Two of a toy drone's four rotors turn clockwise, seen from above. Design their propeller. The datum is the drive shaft's top face, on its axis.

- Lift 0.46 N at 5,250 rpm; run at up to 5,700 rpm.
- Shaft: hexagon 3 mm across flats, reaching 6 mm down. A bearing's flange lies 6.2 mm down.
- Retained by an M1.6 x 4 pan-head screw from above, head 3.2 x 1.3 mm. It needs 2.5 mm of thread in the shaft.
- A motor dome 17.4 mm across stands 14 mm off the axis, its top 4.7 mm below datum.
- The next rotor's axis is 162.6 mm away. Guard ribs stand 80 mm out at blade height.
- It will strike curtains and furniture.
- 200,000 a year.

For least hover power the disc should be as large as its neighbours allow. A radius of 69 mm leaves 24.6 mm between discs and 11 mm to the guard.

The two blades are cambered and twisted: 24° of pitch at 15 mm radius, 10° at 65 mm. The plan chord falls from 17 to 10 mm over that length. The blade's lowest edge passes 2.5 mm over the motor dome.

I mould it in PP, which flexes in a strike where a stiffer plastic would snap. At 5,700 rpm the pull at the root of a uniform blade is only about 0.8 MPa. Edges stay 0.75 mm thick so that the mould fills to the tip.

A 5.4 mm stem holds a hexagon socket 5.3 mm deep, with a lead-in, that bottoms on the shaft. Above it a 1.2 mm floor takes the screw's head, reached down a 3.4 mm eye. That leaves 2.8 mm of screw in the shaft.

CAD program (FreeCAD, mm):

```python
"""Propeller CW. The origin is on the shaft's axis, 20.7 mm below the datum (the shaft's top face, at SHAFT_TOP); +z is up."""

import math
import FreeCAD as App
import Part
from FreeCAD import Vector

DRAFT = 0.6
GAP = 0.1  # clearance all round the screw; it also sizes the lead-in
COLLAR_TOP = 14
BUSH_T = 0.5
END_PLAY = 0.2  # between the bearing's flange and the underside of the shaft's hexagon
SHAFT_HEX = 3
SHAFT_HEX_L = 6
SHAFT_NECK = COLLAR_TOP + BUSH_T + END_PLAY
SHAFT_TOP = SHAFT_NECK + SHAFT_HEX_L
PROP_TOP, PROP_R = 27.5, 69
HUB = [(0, -4.9, 4.9, 0, 1.9, 0.5), (5, -4.4, 6.2, 1.3, 1.7, 0.55), (10, -4.2, 8.8, 4.1, 1.25, 0.75), (15, -4.1, 12.8, 7.6, 1, 1.2)]
BLADE = [HUB[-1], (23, -4.3, 11.6, 6.9, 0.95, 1.1), (34, -4.5, 9.8, 5.1, 0.9, 0.95), (48, -4.8, 7.7, 3.2, 0.8, 0.8), (65, -5.2, 5, 1.8, 0.78, 0.6)]
TIP = [BLADE[-1], (67, -4.9, 4.5, 1.6, 0.78, 0.55), (68.4, -3.8, 3.4, 1.2, 0.78, 0.4), (PROP_R, -2, 1.7, 0.65, 0.75, 0.15)]
EDGE_T = 0.75
STEM_D, STEM_FOOT, EYE_D = 5.4, 15.4, 3.4
HUB_SCREW_D = 1.6
STEM_PLAY, EYE_FLOOR = 0.06, SHAFT_TOP + 1.2  # the hexagon socket bottoms on the shaft


def post(d, root, tip, draft=DRAFT):
    """A round boss or core pin, d across at its tip and drafted toward its root."""
    height = abs(tip - root)
    grow = height * math.tan(math.radians(draft))
    base, axis = Vector(0, 0, root), Vector(0, 0, math.copysign(1, tip - root))
    return Part.makeCone(d / 2 + grow, d / 2, height, base, axis) if draft else Part.makeCylinder(d / 2, height, base, axis)


def bezier(points):
    curve = Part.BezierCurve()
    curve.setPoles(points)
    return curve.toShape()


def hexagon(flat_radius, z):
    """A hexagonal wire with a corner on +x."""
    r = flat_radius / math.cos(math.radians(30))
    points = [Vector(r * math.cos(math.radians(60 * i)), r * math.sin(math.radians(60 * i)), z) for i in range(6)]
    return Part.makePolygon(points + points[:1])


def blade_edges(row, way=1):
    """Leading edge, crest and trailing edge of a section's upper side; way -1 gives the opposite blade."""
    x, lead, trail, drop, _, camber = row
    high = PROP_TOP - 0.65 - 0.02 * max(x - TIP[0][0], 0) ** 2  # the tip droops
    points = [(lead, high), ((lead + trail) / 2, high - drop / 2 + 2 * camber), (trail, high - drop)]
    return [Vector(way * x, way * y, z) for y, z in points][::way]


def blade_section(row, way=1):
    upper = blade_edges(row, way)
    lower = [point - Vector(0, 0, down) for point, down in zip(upper, (EDGE_T, 2 * row[4] - EDGE_T, EDGE_T))]
    return Part.Wire([bezier(upper), Part.makeLine(upper[2], lower[2]), bezier(lower[::-1]), Part.makeLine(lower[0], upper[0])])


def blade_lofts(section):
    """Roots, blades and tips, each lofted through section(row, way)."""
    return [Part.makeLoft([section(row, way) for row in rows], True, False, False, 8) for rows in (HUB, BLADE, TIP) for way in (1, -1)]


def make_propeller_cw():
    lofts = blade_lofts(blade_section)
    propeller = lofts[0].multiFuse(lofts[1:])
    propeller = propeller.multiFuse([post(STEM_D, PROP_TOP - 1.5, STEM_FOOT), post(STEM_D + 0.6, PROP_TOP - 1.6, PROP_TOP, draft=3)])
    propeller = propeller.removeSplitter()

    flat = (SHAFT_HEX + STEM_PLAY) / 2
    grow = (SHAFT_TOP - STEM_FOOT) * math.tan(math.radians(0.5))
    socket = Part.makeLoft([hexagon(flat + grow, STEM_FOOT), hexagon(flat, SHAFT_TOP)], True, True)
    propeller = propeller.cut(socket)
    propeller = propeller.cut(post(SHAFT_HEX - GAP, STEM_FOOT, STEM_FOOT + 0.7, draft=35))  # lead-in
    propeller = propeller.cut(post(EYE_D, PROP_TOP + 1, EYE_FLOOR))
    return propeller.cut(post(HUB_SCREW_D + 2 * GAP, SHAFT_TOP, EYE_FLOOR, draft=0))


result = make_propeller_cw()
Part.show(result)
```
